Six spacers hold the two decks of a classroom robot car apart. Pupils build the car and take it apart some twenty times with a screwdriver.

- Deck faces 30 mm apart, parallel.
- Each deck is 3 mm acrylic with a 3.4 mm hole on the spacer's axis.
- An M3 x 8 screw enters from outside each deck.
- The upper deck carries 10 N; assume that one spacer may take it all.
- The builder must be able to stop it turning with fingers or pliers.
- Nearest neighbour: a motor lead, over 5 mm from the axis.
- 120,000 a year.

Ten newtons is nothing for a metal post; the threads decide. They are driven twenty times by beginners, so I want metal, and free-cutting brass C360 taps cleanly. Hexagon bar, 4.7 over the flats, gives grip without any milling. It is sawn, and each end is faced, chamfered, drilled and tapped.

An 8 mm screw through a 3 mm deck leaves 5 mm in the post, about 1.7 diameters. I tap 7 mm deep, so the screw never bottoms before it clamps. The 2.5 mm drill goes 10 mm deep to leave room for the tap's lead, and the middle stays solid.

The wall beside the thread is 0.85 mm at the flats. The chamfered end is 4.5 across, so it bears on the acrylic in a ring only 0.55 mm wide. The screws should therefore be hand-tight and no more. Both ends are alike, so it cannot go in the wrong way up.

The part in CadQuery (millimetres):

```python
"""Post."""

from math import cos, radians, tan
import cadquery as cq

LEAD_IN = 0.3  # half of it widens the thread's mouth; a third is how far the end chamfer cuts inside the flats
POST_L, POST_AF = 30, 4.7
POST_THREAD, POST_DRILL, POST_DRILL_DEPTH = 7, 2.5, 10
M3 = 3

point = POST_DRILL / 2 / tan(radians(59))

# M3 thread with its tap hole, and the chamfer across the corners
cutter = (
    cq.Workplane("XZ")
    .polyline([
        (0, 0),
        (M3 / 2 + LEAD_IN / 2, 0),
        (M3 / 2, LEAD_IN / 2),
        (M3 / 2, POST_THREAD),
        (POST_DRILL / 2, POST_THREAD),
        (POST_DRILL / 2, POST_DRILL_DEPTH),
        (0, POST_DRILL_DEPTH + point),
    ])
    .close()
    .polyline([
        (POST_AF / 2 - LEAD_IN / 3, 0),
        (POST_AF, 0),
        (POST_AF, POST_AF / 2 + LEAD_IN / 3),
    ])
    .close()
    .revolve(360, (0, 0), (0, 1))
)

post = (
    cq.Workplane("XY")
    .polygon(6, POST_AF / cos(radians(30)))
    .extrude(POST_L / 2)
    .cut(cutter)
    .mirror("XY", (0, 0, POST_L / 2), union=True)
)

result = post
```
